- Control panel in the front of a lifting handle, worked with gloved hands.
- Datum: the rope's axis, with z up from the case's underside.
- It sits in a recess of the case, 111.8 x 104.4 mm with 5.2 mm corners, centred at z = 65 mm. The recess floor, a narrow ledge with a lug at each corner, lies 45 mm in front of the rope up to z = 38 mm, then slopes out to 55 mm at z = 57 mm.
- M3 screws at x = ±51 mm, z = 18 and 111 mm.
- Display: glass 54 x 42 mm at x = 13, z = 90 mm, standing 2.5 mm proud of a wider rim that is glued from behind. The glass must not stand out.
- Stop button at (−34, 89) and push buttons at (±36, 26), all for 16 mm panel holes. A 3 mm lamp at (−34, 110).
- 150 a year; the maker wants no tool cost for this part.

Without a tool, a stepped panel with nine openings is best printed. Nylon powder needs no supports, and PA12 is tough enough for buttons that are struck. The face is smoothed and painted after printing.

It measures 111.4 x 104 mm with 5 mm corners, which leaves 0.2 mm all round in the recess. Both sides follow the step of the recess floor, so the panel rests on the ledge along its edge.

The panel is 3 mm thick from front to back. The display's glass, 2.5 mm proud of its rim, therefore ends 0.5 mm below the surface, where a knock meets the panel first. Its window is 0.6 mm larger than the glass.

The three button holes are 16.2 mm, the lamp's 3.2 mm and the four screw holes 3.4 mm.

The part in FreeCAD (millimetres):

```python
"""Handle face."""

import FreeCAD as App
import Part
from FreeCAD import Vector

CASE_W = 130
CASE_H = 129
FACE_W, FACE_H, FACE_Z, FACE_T, FACE_UPPER, FACE_LOWER, FACE_STEP = 111.4, 104, 65, 3, -58, -48, (38, 57)
FACE_SCREWS = [(x, y, z) for x in (-51, 51) for y, z in ((FACE_UPPER, 111), (FACE_LOWER, 18))]
DISPLAY_AT, DISPLAY_W, DISPLAY_H = (13, 90), 54, 42
STOP_AT = (-34, 89)
BUTTONS_AT = [(-36, 26), (36, 26)]
PANEL_HOLE = 16.2
LAMP_AT, LAMP_D = (STOP_AT[0], 110), 3


def face_window(margin, y):
    width, height = FACE_W + 2 * margin, FACE_H + 2 * margin
    window = Part.makeBox(width, CASE_W, height, Vector(-width / 2, y - CASE_W, FACE_Z - height / 2))
    corners = [e for e in window.Edges if e.BoundBox.YLength > CASE_W / 2]
    return window.makeFillet(5 + margin, corners)


def behind_face(near, far):
    """A slab that follows the face's step, between two depths behind its front."""
    front = [(FACE_LOWER, 0), (FACE_LOWER, FACE_STEP[0]), (FACE_UPPER, FACE_STEP[1]), (FACE_UPPER, CASE_H)]
    points = [Vector(-FACE_W, y + near, z) for y, z in front]
    points += [Vector(-FACE_W, y + far, z) for y, z in front[::-1]]
    profile = Part.Face(Part.makePolygon(points + points[:1]))
    return profile.extrude(Vector(2 * FACE_W, 0, 0))


def hole(at, radius):
    return Part.makeCylinder(radius, CASE_W, Vector(at[0], 0, at[1]), Vector(0, -1, 0))


part = behind_face(0, FACE_T).common(face_window(0, 0))

width, height = DISPLAY_W + 0.6, DISPLAY_H + 0.6
cuts = [Part.makeBox(width, CASE_W, height, Vector(DISPLAY_AT[0] - width / 2, -CASE_W, DISPLAY_AT[1] - height / 2))]
cuts += [hole(at, PANEL_HOLE / 2) for at in (STOP_AT, *BUTTONS_AT)]  # 16 mm panel holes, IEC 60947-5-1
cuts += [hole((x, z), 1.7) for x, _, z in FACE_SCREWS]
cuts.append(hole(LAMP_AT, LAMP_D / 2 + 0.1))

result = part.cut(cuts)
Part.show(result)
```
